All six phase jaws of a 200 A, 600 V meter socket stand on this one block. Datum: meter's centre; heights from the box's rear face.
- Box: front face at 1.5, M6 threads at (±84, ±62). Side supports, within y ±23: 157 apart.
- Contact feet: undersides at 36; outer ones over |x| 28.5 to 60.9, middle ones over x −19.1 to 13.3, all from |y| 21.5 out to the lugs; 6.2 holes at x −43.5, −4.1, 43.5, y ±30.5; M4 threads at x −44.5, −3.1, 44.5, y ±61.
- Lugs, 36 × 26, at x 0 and ±47.6, y ±80.5, outer ones turned 16° inward. Bolts from behind pass steel sleeves 12 × 6 with 16 × 2 heads. Each lug sees 31 N·m.
- Bypass shaft at 52; 30 mm rotors with blades 3.4 × 20 × 74, 37 across their round middles, at x ±56.2 and 8.6. Stop them square to the wall and parallel to it, against 26 N·m. A hand lever at x 122, when raised, swings their front ends up, towards +y.
- Shield: 3.5 × 13 tapping screws at (±23.7, −10.8), height 96.
- Between poles: 9.5 through air, 12.7 over surfaces.
- 20,000 a year.

One moulding places all six jaws, so their pattern does not depend on assembly. I compression mould it in BMC, a glass-filled polyester that insulates and does not soften beside warm lugs.

Moulded 6 mm dowels locate the contacts. The deck under them is 6 mm thick, the same as the sleeves are long, and the sleeve heads sit in recesses 2.2 mm deep. The lug bolts therefore clamp steel on copper, with no plastic to creep. Pockets 36.5 mm wide hold the lugs against their 31 N·m.

Neighbouring lugs stand only 8.7 mm apart in a straight line, under the 9.5 mm asked. Walls 48 mm high stand between the poles, 4 mm thick at the foot and 2.3 mm at the top after 1° of draft. The path round them is still to be tested.

Slots let the blades swing through the deck. Raised, they land on its top at height 42; lowered, they meet a rib behind it. Hollows behind each pole keep the upright walls near 3 to 4 mm. The deck is thicker, 6 mm under the feet and 12 mm around them, and sets the curing time.

CAD program (FreeCAD, mm):

```python
"""Base block."""

import math
import FreeCAD as App
import Part
from FreeCAD import Vector

SIDES = (-1, 1)
T = 1.52
ROW = 36.5
INNER = 11.1  # the middle pole stands this far left of the meter's centre
POLES = [(-ROW, -1), (-INNER, 1), (ROW, 1)]  # x, and the way it faces
PIVOT_Z = 84
CU = 3.04
FOOT = -45
UPRIGHT_X = 21.4
FOOT_SCREW_AT = (8, 24.5)
FOOT_SCREW = 4
DOWEL_AT, DOWEL_D = (7, -6), 6  # moulded on the base, it holds the jaw on the meter's pattern
TAIL = 32
LUG_AT = (INNER, 44)
LUG_ANGLE = 16
LUG_W = 36
LUG_L = 26
SLEEVE_D, SLEEVE_L = 12, 6  # through the base's deck, so that no plastic lies in the lug's bolted joint
SLEEVE_HEAD = 16
SLEEVE_RECESS = 2.2
SHAFT_Z = PIVOT_Z - TAIL
BYPASS_T, BYPASS_W, BYPASS_L, BYPASS_EYE = 3.42, 20, 74, 37
ROTOR_FLANGE = 30
ROTOR_WALL = 2.5
BYPASS_X = [x + way * (UPRIGHT_X - BYPASS_T / 2) for x, way in POLES]
BASE_W, BASE_L, BASE_WALL, DRAFT = 150, 208, 4, 1
SEAT_Z = PIVOT_Z + FOOT - CU
DECK_TOP, DECK_LOW = SHAFT_Z - BYPASS_W / 2, SEAT_Z - SLEEVE_L  # the bypass blades land on the deck
BARRIER_X, BARRIER_TOP, SHAFT_GAP = 23.7, 90, 6.5
GUARD_X, GUARD_Y, GUARD_L = 72, 62, 68  # walls between the outer lugs and the hand on the lever
POST_SCREWS, POST_W = [(s * BARRIER_X, -10.8) for s in SIDES], 9
BASE_SCREWS, BASE_EAR = [(x, y) for x in (-84, 84) for y in (-62, 62)], 5
SHIELD_T = 2
TROUGH_Z = 98


def pos(x, y, z=0, angle=0):
    """Placement at a point, turned about z."""
    return App.Placement(Vector(x, y, z), App.Rotation(Vector(0, 0, 1), angle))


def outline(w, l, r, z):
    """Rectangle centred on the z axis, with corners of radius r."""
    x, y = w / 2 - r, l / 2 - r
    corners = [Vector(x, y, z), Vector(-x, y, z), Vector(-x, -y, z), Vector(x, -y, z)]
    if r == 0:
        return Part.makePolygon(corners + corners[:1])
    arcs = [Part.makeCircle(r, c, Vector(0, 0, 1), 90 * i, 90 * i + 90) for i, c in enumerate(corners)]
    edges = []
    for arc, following in zip(arcs, arcs[1:] + arcs[:1]):
        edges.append(arc)
        start, end = arc.Vertexes[-1].Point, following.Vertexes[0].Point
        if start.distanceToPoint(end) > 1e-6:  # a slot has no straight ends
            edges.append(Part.makeLine(start, end))
    return Part.Wire(edges)


def drafted(w, l, r, height, place, taper=DRAFT):
    """Block that narrows by the taper from its placement to its height, up or down."""
    inset = abs(height) * math.tan(math.radians(taper))
    end = outline(w - 2 * inset, l - 2 * inset, r - inset if r else 0, height)
    block = Part.makeLoft([outline(w, l, r, 0), end], True, True)
    return block.transformed(place.toMatrix())


def through(r, x, y):
    """Cutter for a hole through all."""
    return Part.makeCylinder(r, TROUGH_Z + 2, Vector(x, y, -1))


JAWS = [(pos(x, row * ROW, PIVOT_Z, 90 - 90 * way), LUG_ANGLE if abs(x) == ROW else 0, row * way)
        for row in (1, -1) for x, way in POLES]
FOOT_SCREWS = [at * pos(FOOT_SCREW_AT[0], hand * FOOT_SCREW_AT[1], DECK_LOW - PIVOT_Z) for at, _, hand in JAWS]
LUGS = [at * pos(LUG_AT[0], hand * LUG_AT[1], FOOT, hand * angle) for at, angle, hand in JAWS]

base = drafted(BASE_W, BASE_L, 8, DECK_TOP - T, pos(0, 0, T))

# ears
ears = [drafted(2 * BASE_SCREWS[-1][0] + 20, 20, 10, BASE_EAR, pos(0, y, T)) for x, y in BASE_SCREWS if x > 0]
base = base.fuse(ears).removeSplitter()

# a hollow behind each pole
depth = DECK_LOW - T
hollow = drafted(BASE_W - 2 * BASE_WALL, BASE_L - 2 * BASE_WALL, 4, depth, pos(0, 0, T))
ribs = [drafted(BASE_WALL - 1, BASE_L, 0, depth, pos(s * BARRIER_X, 0, T), -DRAFT) for s in SIDES]
# rib that stops the blades, lever down
rib_y = BYPASS_W / 2 + depth * math.tan(math.radians(DRAFT)) + (BASE_WALL - 1) / 2
ribs.append(drafted(BASE_W, BASE_WALL - 1, 0, depth, pos(0, rib_y, T), -DRAFT))
for rib in ribs:
    hollow = hollow.cut(rib)
base = base.cut(hollow.Solids)

# barriers between the poles
length = BASE_L / 2 - 2 - SHAFT_GAP
walls = []
for sx in SIDES:
    for sy in SIDES:
        walls.append(drafted(BASE_WALL, length, 0, BARRIER_TOP - DECK_TOP,
                             pos(sx * BARRIER_X, sy * (length / 2 + SHAFT_GAP + 1), DECK_TOP)))
        walls.append(drafted(BASE_WALL, GUARD_L, 0, BARRIER_TOP - DECK_TOP,
                             pos(sx * GUARD_X, sy * GUARD_Y, DECK_TOP)))
base = base.fuse(walls).removeSplitter()

# posts for the shield
posts = [drafted(POST_W, POST_W, 2, TROUGH_Z - SHIELD_T - DECK_TOP, pos(x, y, DECK_TOP), DRAFT * 0.6)
         for x, y in POST_SCREWS]
base = base.fuse(posts).removeSplitter()
base = base.cut([Part.makeCylinder(1.4, 12.5, Vector(x, y, TROUGH_Z - SHIELD_T), Vector(0, 0, -1))
                 for x, y in POST_SCREWS])

# pockets for the feet, their uprights and the lugs
for places, size in (([at * pos(4.7, hand * 9.7) for at, _, hand in JAWS], (27.4, 50.6)),
                     ([at * pos(14, hand * 17.3) for at, _, hand in JAWS], (28, 35.4)),
                     (LUGS, (LUG_W + 0.5, LUG_L + 2))):
    pockets = [drafted(*size, 1, SEAT_Z - DECK_TOP,
                       App.Placement(Vector(at.Base.x, at.Base.y, DECK_TOP), at.Rotation)) for at in places]
    base = base.cut(pockets).removeSplitter()

dowels = []
for at, _, hand in JAWS:
    foot = at * pos(DOWEL_AT[0], hand * DOWEL_AT[1], SEAT_Z - PIVOT_Z)
    dowels.append(Part.makeCylinder(DOWEL_D / 2, CU - 0.2, foot.Base))
base = base.fuse(dowels).removeSplitter()

# cradles that hold the rotors in line for the shaft
base = base.cut([drafted(BYPASS_T + 2 * ROTOR_WALL + 1.4, 23, 0.5, SHAFT_Z - ROTOR_FLANGE / 2 - 0.3 - DECK_TOP,
                         pos(x, 0, DECK_TOP)) for x in BYPASS_X])

# slots that guide the bypass blades
slot_l = (BYPASS_L + BYPASS_EYE) / 2 + 1
base = base.cut([drafted(BYPASS_T + 1.8, slot_l, 0, DECK_LOW - DECK_TOP,
                         pos(x, BYPASS_EYE / 2 + 0.5 - slot_l / 2, DECK_TOP)) for x in BYPASS_X])

holes = [through(SLEEVE_D / 2 + 0.2, at.Base.x, at.Base.y) for at in LUGS]
recesses = [Part.makeCylinder(SLEEVE_HEAD / 2 + 0.3, SLEEVE_RECESS, Vector(at.Base.x, at.Base.y, DECK_LOW))
            for at in LUGS]
holes += [through(FOOT_SCREW / 2 + 0.15, at.Base.x, at.Base.y) for at in FOOT_SCREWS]
holes += [through(3.3, x, y) for x, y in BASE_SCREWS]
base = base.cut(holes).cut(recesses)

result = base.removeSplitter()
Part.show(result)
```
